- Carries the free pulley at a flipper's tip and sets the tension of its belt, which needs 1.5 mm of travel each way.
- Datum: the inner arm's outer face. The outer plate's inner face is 33 mm away.
- One M5 screw enters from the arm and one from the plate, on a common line about which the axle can swing.
- A second M5 screw passes an arc slot in the arm, 12 mm from that line, and can swing 50° each way. The arc's middle lies toward the flipper's root, along the belt.
- Pulley bearings: 17 × 26 × 5, at 10 to 15 mm and 26 to 31 mm. Their inner rings stand still.
- The pulley leaves a 36 mm bore free round the axle up to 10 mm.
- Load: 250 N of weight and 700 N of belt pull.
- Wet; 40 a year.

Tension can come from the axle itself if its bearing seat lies off the line it swings on. An offset of 2 mm gives 2 × sin 50° = 1.5 mm each way, so no sliding block or jack screw is needed.

I turn it from 7075 bar. A 34 mm head, 9 mm long, fits the pulley's free bore and has room for the lock thread 12 mm from the pivot line. A 20.5 mm shoulder stops the first bearing. The seat is 17 mm less 0.012 mm, a slip fit, since the inner rings do not turn under the load.

Both ends are tapped M5, 2 mm off centre, which leaves 4 mm of wall at the thinnest place. The threads do not meet, so the middle is solid. There the combined 743 N over a 33 mm span gives 6,130 / 482 = 13 MPa.

CAD program (FreeCAD, mm):

```python
"""Tip axle. An eccentric between two pivot screws; the lock screw sits in its head.

The datum, the arm's outer face, is at z = 173, and z runs toward the plate. x points from the flipper's root to its tip.
"""

import math
import FreeCAD as App
import Part
from FreeCAD import Vector

PITCH = {3: 0.5, 4: 0.7, 5: 0.8, 6: 1, 8: 1.25, 12: 1.5}  # ISO 261
TAP_DRILL = {3: 2.5, 4: 3.3, 5: 4.2, 6: 5, 8: 6.8, 12: 10.5}
LEAD_IN = 0.5
SHAFT_SLIP = 0.012
B6803 = (17, 26, 5, 19.9)
LOCK_R = 12
PLATE_IN = 206
ARM_OUT = 173
TIP_BEARINGS, TIP_HEAD, TIP_HEAD_D, TIP_THROW = (183, 199), 182, 34, 2  # the eccentric moves the tip 1.5 each way
TIP_AXLE = [(TIP_HEAD_D, TIP_HEAD), (20.5, TIP_BEARINGS[0]), (B6803[0] - SHAFT_SLIP, PLATE_IN)]
UP, DOWN = Vector(0, 0, 1), Vector(0, 0, -1)


def flank(start, steps, edge=LEAD_IN):
    """(radius, z) along the steps of a turned piece, with a lead-in on every edge that stands out."""
    points, z = [], start
    for k, (d, end) in enumerate(steps):
        drops = [(d - steps[j][0]) / 2 if 0 <= j < len(steps) else math.inf for j in (k - 1, k + 1)]
        first, last = (min(edge, 0.4 * drop) if drop > 0 else 0 for drop in drops)
        points += [(d / 2 - first, z), (d / 2, z + first)] if first else [(d / 2, z)]
        points += [(d / 2, end - last), (d / 2 - last, end)] if last else [(d / 2, end)]
        z = end
    return points


def half_section(start, outside):
    points = flank(start, outside) + [(0, outside[-1][1]), (0, start)]
    points.append(points[0])
    return Part.Face(Part.makePolygon([Vector(r, 0, z) for r, z in points]))


def tapped(size, depth, place, way):
    thread = Part.makeCylinder(size / 2, depth, place, way)
    drill = Part.makeCylinder(TAP_DRILL[size] / 2, depth + 2 * PITCH[size], place, way)
    return thread.fuse(drill)


TIP_CENTRE = (0, -TIP_THROW)
TIP_LOCK = (-LOCK_R, -TIP_THROW)
THREAD = {3: 8, 4: 9, 5: 11, 6: 13, 8: 16}  # depth of a blind thread

axle = half_section(ARM_OUT, TIP_AXLE).revolve(Vector(0, 0, 0), UP, 360)
axle = axle.cut(tapped(5, THREAD[5], Vector(*TIP_CENTRE, PLATE_IN), DOWN))
axle = axle.cut(tapped(5, THREAD[5], Vector(*TIP_CENTRE, ARM_OUT), UP))
axle = axle.cut(Part.makeCylinder(5 / 2, PLATE_IN - ARM_OUT + 2, Vector(*TIP_LOCK, ARM_OUT - 1)))

result = axle
Part.show(result)
```
